A stage in a cryostat reports its position through a wiper that slides on this fixed plate.

Datum, mm: floor and back wall of the base's channel, at the stage's centre; x along the travel, y away from the back wall, z up.
- Channel: 4.3 wide, open at both ends, x ±8. The plate is bonded to its floor.
- Two joined wiper fingers, each 0.6 wide, touch at y 1.8 and y 3.25, z 0.7. They sweep x −2.4 to 0.6.
- One finger must meet a resistive track, the other a conductor that carries the signal out.
- Three leads are soldered on, and all leave towards +x, where a trough for them begins at x 2.5.
- A ceramic bar passes above z 1.4.
- Absolute reading, negligible heat, vacuum, 1 K to 127 °C. 300 a year.

Thick film on alumina suits the cold, the bake and the vacuum, and needs only two screens at this volume, one for each paste. The plate is punched from cast tape and fired, flat and in one thickness: 10.5 × 4.1 × 0.65. With 0.05 of print its surface lies at z 0.7, where the fingers run.

Three tracks, 9.5 long, lie side by side with gaps of 0.2 and margins of 0.35:
- a return conductor, 0.5 wide;
- the resistor's track, 1.5 wide, centred on y 1.8;
- the collector, 1.0 wide, centred on y 3.25.

The working tracks are wider than the 0.6 fingers, by 0.45 and 0.2 a side, so a wiper bonded slightly askew still stays on. The resistor itself is only 3.6 long, x −2.7 to 0.9, which covers the sweep with 0.3 to spare at each end. The rest of its track is conductor, since solder does not take on resistor paste; the program draws both as one. A bridge at the −x end joins the return to the resistor's track. That brings all three solder joints to the +x end, beside the trough. The plate stops at x 2.5, where the trough starts.

CAD program (OpenSCAD, mm):

```openscad
// Sensor plate. z = 0 is the underside; the tracks are printed and fired on it.
// y = 0 is the stage's centre, and y runs towards the channel's back wall, which lies at y = -0.25.

$fn = 96;

SIDE = 16;
HALF = SIDE / 2;
CHANNEL_W = 4.3;
CHANNEL_Y = -2.4;
CHANNEL_BACK = CHANNEL_Y + CHANNEL_W / 2;
SENSOR_W = 4.1;
SENSOR_T = 0.65;
SENSOR_L = 10.5;
TRACK_T = 0.05;
TRACK_INSET = 0.5;
TRACK_MARGIN = 0.35;
TRACK_GAP = 0.2;
RETURN_W = 0.5;
RESISTOR_W = 1.5;
COLLECTOR_W = 1;
TRACK_L = SENSOR_L - 2 * TRACK_INSET;
TRACK_X = TRACK_INSET - HALF;
RETURN_Y = CHANNEL_BACK - TRACK_MARGIN - RETURN_W / 2;
RESISTOR_Y = RETURN_Y - RETURN_W / 2 - TRACK_GAP - RESISTOR_W / 2;
COLLECTOR_Y = RESISTOR_Y - RESISTOR_W / 2 - TRACK_GAP - COLLECTOR_W / 2;
eps = 0.01;

module track(y, width) {
    translate([TRACK_X, y - width / 2])
        square([TRACK_L, width]);
}

module tracks() {
    track(RETURN_Y, RETURN_W);
    track(RESISTOR_Y, RESISTOR_W);
    track(COLLECTOR_Y, COLLECTOR_W);
    translate([TRACK_X, RESISTOR_Y])
        square([RETURN_W, RETURN_Y - RESISTOR_Y]);
}

module plate() {
    translate([-HALF, CHANNEL_BACK - SENSOR_W, 0])
        cube([SENSOR_L, SENSOR_W, SENSOR_T]);
    translate([0, 0, SENSOR_T - eps])
        linear_extrude(height = TRACK_T + eps)
            tracks();
}

union() {
    plate();
}
```
